Water must not enter a motor's encoder housing under its signal socket, nor may the five 0.7 mm leads chafe on the metal port beneath, at up to 100 °C and IP67. The socket's face is 17.9x14.5 mm with 2.4 mm corners and stops 0.8 mm above a pad of 19x15.6 mm, on two bosses 3.6 mm in diameter at (-6.3, 4.7) and (6.3, -4.7) from the centre. The port is 9.2x6 mm with 2.7 mm corners, centred at (0, 1), narrows inward by 2° a side and is about 6.5 mm long in the middle, 5.3 mm at its +x end, toward which the leads turn off inside, and 8.4 mm at its -x end; a spigot of 7.3x4.1 mm under the socket reaches into it. The leads come with their plug on, 6x2.8 mm, which must pass through too. Yearly need: 100,000.

Seal and lead guard are one piece of rubber, so there is one part to fit and no joint between them. It is pressed from NBR, which is cheaper than FKM but has little in hand at 100 °C.

The sheet is 1 mm thick. The bosses stop the socket at 0.8 mm, which squeezes it by 20% however hard the screws are tightened. It stands 0.2 mm past the socket's edge on every side. Holes of 3.7 mm clear the bosses and leave at least 0.9 mm of rubber round them.

A bush 6.6 mm long hangs from the sheet and lines the port, with the port's own 2° taper, so it slips in and then seats. At the +x end it stands 1.3 mm out of the port, on the side to which the leads turn. At the -x end it stops 1.8 mm short and leaves that metal bare, but the leads turn away from it. Its wall is about 0.85 mm, which leaves room for the leads and for the socket's spigot with 0.1 mm of play. It can't be thicker: at the inner end the bore is 7.0x3.8 mm with 1.6 mm corners, and clears the corners of the leads' plug by only 0.06 mm.

CAD program (FreeCAD, mm):

```python
"""Socket gasket. Seals the socket on its pad; its bush lines the port, and keeps the leads off the metal."""

import math
import FreeCAD as App
import Part
from FreeCAD import Vector

CORE_DRAFT = 2
PORT_W, PORT_H, PORT_R, PORT_V = 9.2, 6, 2.7, 1  # the way for the encoder leads
STOP_D = 3.6
GASKET_T, GASKET_RIM, BUSH_WALL, BUSH_LEN = 1, 0.2, 0.85, 6.6
SOCKET_W = 17.9
SOCKET_H = 14.5
SOCKET_R = 2.4
FIXING_U, FIXING_V = 6.3, 4.7
SOCKET_SCREWS = [(-FIXING_U, FIXING_V), (FIXING_U, -FIXING_V)]


def lean(length, angle):
    return length * math.tan(math.radians(angle))


def rounded_rectangle(width, height, radius, center=Vector(0, 0, 0)):
    """A closed wire parallel to XY, centred on center."""
    x, y = width / 2, height / 2
    u, v = x - radius, y - radius
    up = Vector(0, 0, 1)
    return Part.Wire([
        Part.makeLine(center + Vector(-u, -y, 0), center + Vector(u, -y, 0)),
        Part.makeCircle(radius, center + Vector(u, -v, 0), up, 270, 360),
        Part.makeLine(center + Vector(x, -v, 0), center + Vector(x, v, 0)),
        Part.makeCircle(radius, center + Vector(u, v, 0), up, 0, 90),
        Part.makeLine(center + Vector(u, y, 0), center + Vector(-u, y, 0)),
        Part.makeCircle(radius, center + Vector(-u, v, 0), up, 90, 180),
        Part.makeLine(center + Vector(-x, v, 0), center + Vector(-x, -v, 0)),
        Part.makeCircle(radius, center + Vector(-u, -v, 0), up, 180, 270),
    ])


def port_plan(inset=0, z=0):
    return rounded_rectangle(PORT_W - 2 * inset, PORT_H - 2 * inset, PORT_R - inset, Vector(0, PORT_V, z))


def drafted_port(inset, z, length, angle):
    """The port's plan taken down from z by length, with sides that lean in by angle."""
    end = port_plan(inset + lean(length, angle), z - length)
    return Part.makeLoft([port_plan(inset, z), end], True, True)


def bush_bore():
    return drafted_port(BUSH_WALL - lean(GASKET_T, CORE_DRAFT), GASKET_T, GASKET_T + BUSH_LEN, CORE_DRAFT)


outline = rounded_rectangle(SOCKET_W + 2 * GASKET_RIM, SOCKET_H + 2 * GASKET_RIM, SOCKET_R + GASKET_RIM)
gasket = Part.Face(outline).extrude(Vector(0, 0, GASKET_T))
for u, v in SOCKET_SCREWS:
    gasket = gasket.cut(Part.makeCylinder(STOP_D / 2 + 0.05, GASKET_T + 2, Vector(u, v, -1)))
gasket = gasket.fuse(drafted_port(0, 0, BUSH_LEN, CORE_DRAFT)).removeSplitter()
gasket = gasket.cut(bush_bore())

result = gasket
Part.show(result)
```
